A pack of filters hangs in a plate 420 mm wide and 436 deep that slides into a mist collector through a 432 mm opening. Guide it along one side; the same part should fit the other, so 600 a year. Datum is the cabinet's centreline, the clamped plate's middle and its top face. For sliding, the plate drops 12 mm; clamping lifts it back. A sealing deck lies 8.7 mm above the clamped plate, and the back wall 218 mm behind its middle. Two hanging brackets, 410 mm apart over their outsides, offer edges 214 mm from the centreline. On the plate's rear corners stand skids 7.5 mm high and 30 long, 200 mm from the centreline and 195 behind the middle. Drawn out 270 mm, the pack wants to tip and pushes each skid up with about 50 N.

The track must steer the plate sideways and hold its skids down while it is drawn, yet let it rise when clamped. I bend it from 2 mm galvanised DX51D and weld it to the two brackets.

The web is 410 mm long and 36 high, and its inner face leaves the plate 2 mm of play. Both ends flare outward by 30 degrees, to 218 mm from the centreline. That is 2 mm wider than the opening's edge, so a plate that enters off-centre is led in. With the flare, the track still clears the back wall by 1.5 mm.

The top lip reaches in to 196 mm, over the skids. With the plate lowered, a skid has 14 − 7.5 = 6.5 mm of play under it, which limits tipping. The lip is only 350 mm long and ends 5 mm ahead of the seated skid, so the skid can rise past it. Equal ends let one part serve both sides.

CAD program (CadQuery, mm):

```python
"""Filter track. It guides one side of the plate all the way in; its flared ends are wider than the door's opening.

Drawn lying down, with the web as its floor: X is up, Y runs along the plate's side, Z points to the cabinet's centreline.
The origin is 214 mm from the centreline, at the clamped plate's middle and 32 mm below its top face.
"""

import math

import cadquery as cq

T2 = 2
CLAMP_L = 410
TRACK_H = 36
TRACK_LIP, TRACK_LIP_L, FLARE_L, FLARE = 18, 350, 15, 30

height = TRACK_H - 2 * T2
leg = FLARE_L - 2 * T2
sin, cos = math.sin(math.radians(FLARE)), math.cos(math.radians(FLARE))

# Floor with a flare folded down at each end
track = (
    cq.Workplane("YZ")
    .moveTo(0, 0)
    .vLineTo(T2)
    .hLineTo(CLAMP_L / 2)
    .tangentArcPoint((2 * T2 * sin, 2 * T2 * (cos - 1)))
    .polarLine(leg, -FLARE)
    .polarLine(T2, -FLARE - 90)
    .polarLine(leg, 180 - FLARE)
    .tangentArcPoint((-T2 * sin, T2 * (1 - cos)))
    .close()
    .extrude(height)
    .mirror("XZ", union=True)
)

# Lip bent up along the far side
lip = (
    cq.Workplane("XZ")
    .moveTo(0, 0)
    .hLineTo(height)
    .tangentArcPoint((2 * T2, 2 * T2))
    .vLineTo(TRACK_LIP)
    .hLine(-T2)
    .vLineTo(2 * T2)
    .tangentArcPoint((-T2, -T2))
    .hLineTo(0)
    .close()
    .extrude(TRACK_LIP_L / 2, both=True)
)

result = track.union(lip)
```
